Inside a battery bay, short links carry current from pack to fuse and from fuse to contactor. One design must serve both places.

Each link joins two posts, 34 mm apart, whose flat tops are level. The posts are 16 mm across and tapped M8; only the pack's is a block, 22 mm wide. The pack's metal case rises past the link, 12 mm from the centre of that block's thread, and the link is live at up to 101 V. In line with them, 30 mm beyond one end, stands another live post of the same size, which the link must stay well clear of.

Current is 330 A for about four minutes at a time, with short peaks of 660 A. The bay is closed and warm, and damp air gets in. The joints have to stay good for years without attention. Sixteen links a year.

Heat decides the section, and at 34 mm a solid bar is simpler than cable with two lugs. Copper, 22 × 4.76 mm, gives 105 mm², so 330 A is 3.1 A/mm². Beside a screw hole 62 mm² is left, or 5.3 A/mm², but only over a few millimetres and right on top of a post that draws heat away.

The bar is laser cut, 50 mm long, with two 9 mm holes at 34 mm. It is wider than the 16 mm posts, so their whole tops make contact. Its ends reach 8 mm past the holes' centres, which just covers the posts and leaves 14 mm of air to the next live post. At the pack it leaves 4 mm to the metal case, or 3.5 mm with the play in the holes. Ends of 11 mm, half the bar's width, would leave only 1 mm there, and the play could halve that: too little for 101 V in damp air.

Tin plating keeps the contact faces from oxidising in damp air. The corners are rounded to 4 mm, so they don't cut insulation. The bar is symmetrical and can't be fitted the wrong way round.

The part in build123d (millimetres):

```python
"""Bus bar."""

from build123d import *

CLEAR = {3: 3.4, 4: 4.5, 5: 5.5, 6: 6.6, 8: 9, 10: 11, 12: 13}  # ISO 273 clearance holes
T5 = 4.76
BUS_BAR = (22, T5)
BUS_PITCH = 34
BUS_END = 8  # from a hole's centre to the bar's end: covers a post of 16, and stays 4 clear of the pack's case


def round_holes(points, d):
    with Locations(*[tuple(p)[:2] for p in points]):
        Circle(d / 2, mode=Mode.SUBTRACT)


with BuildPart() as bar:
    with BuildSketch():
        with Locations((BUS_PITCH / 2, 0)):
            RectangleRounded(BUS_PITCH + 2 * BUS_END, BUS_BAR[0], 4)
        round_holes([(0, 0), (BUS_PITCH, 0)], CLEAR[8])
    extrude(amount=BUS_BAR[1])

result = bar.part
```
